- Presses a soft pad onto up to 13 cables and air tubes that lie side by side, so that they can't creep when a robot's joint moves.
- The pad is 55 mm long, 8 wide and 5 thick, and is glued into this part. Its grooves fit leads of 2.5 to 5 mm.
- The pad's back must lie 6.5 mm above the seat, which squeezes each lead by 0.7 mm with about 20 N.
- Seat: flat metal, 89 mm long and about 8.5 wide, with M3 threads 38.5 mm to each side of the middle.
- A cover lies 11.5 mm above the seat.
- Inside a closed arm, with some oil mist.
- 1,600 a year, two to a robot.

Thirteen leads at 20 N push up with 260 N, spread over a wide bridge, so stiffness decides. I cut the bridge's profile from 7.94 mm S235 plate by laser. The plate's thickness becomes the clamp's width, and no bend can spring open.

The bridge is 4.5 mm thick. The leads load the middle 55 mm of the 77 mm between the screws, so it bows about 260 × (8 × 77³ − 4 × 77 × 55² + 55³) / (384 × 210,000 × 60) = 0.16 mm, small beside the 0.7 mm squeeze. It stands 11 mm high, under the cover.

The opening is 56 × 6.5 mm, which leaves the pad 0.5 mm at each end. The feet are also 4.5 mm thick, and each has a 3.4 mm hole drilled across the plate. Zinc plating keeps rust off.

The part in FreeCAD (millimetres):

```python
"""Harness clamp."""

import FreeCAD as App
import Part
from FreeCAD import Vector

PLATE = 7.94
CLEAR = {2.5: 2.9, 3: 3.4, 4: 4.5, 5: 5.5, 6: 6.6, 8: 9, 10: 11}
CLAMP_SPAN = 56
CLAMP_H = 6.5
CLAMP_W = PLATE
CLAMP_SCREW = 38.5
CLAMP_TIP = 5
CLAMP_T = 4.5


def upright_edges(shape):
    """The edges that run through the thickness of a piece on z = 0."""
    return [e for e in shape.Edges if abs(e.CenterOfMass.z - CLAMP_W / 2) < 1e-4]


def clamp_blank():
    half, leg, end = CLAMP_SPAN / 2, CLAMP_SPAN / 2 + CLAMP_T, CLAMP_SCREW + CLAMP_TIP
    top = CLAMP_H + CLAMP_T
    right = [(half, CLAMP_H), (half, 0), (end, 0), (end, CLAMP_T), (leg, CLAMP_T), (leg, top)]
    outline = right + [(-x, y) for x, y in reversed(right)]
    points = [Vector(x, y, 0) for x, y in outline]
    blank = Part.Face(Part.makePolygon(points + points[:1])).extrude(Vector(0, 0, CLAMP_W))
    blank = blank.makeFillet(0.5, [e for e in upright_edges(blank) if e.CenterOfMass.y < top - 0.01])
    return blank.makeFillet(3, [e for e in upright_edges(blank) if e.CenterOfMass.y > top - 0.01])


def make_clamp():
    """A bridge that presses its pad on the harness; its feet lie on y = 0."""
    clamp = clamp_blank()
    for side in (-1, 1):
        spot = Vector(side * CLAMP_SCREW, -1, CLAMP_W / 2)
        clamp = clamp.cut(Part.makeCylinder(CLEAR[3] / 2, CLAMP_T + 2, spot, Vector(0, 1, 0)))
    return clamp


result = make_clamp()
Part.show(result)
```
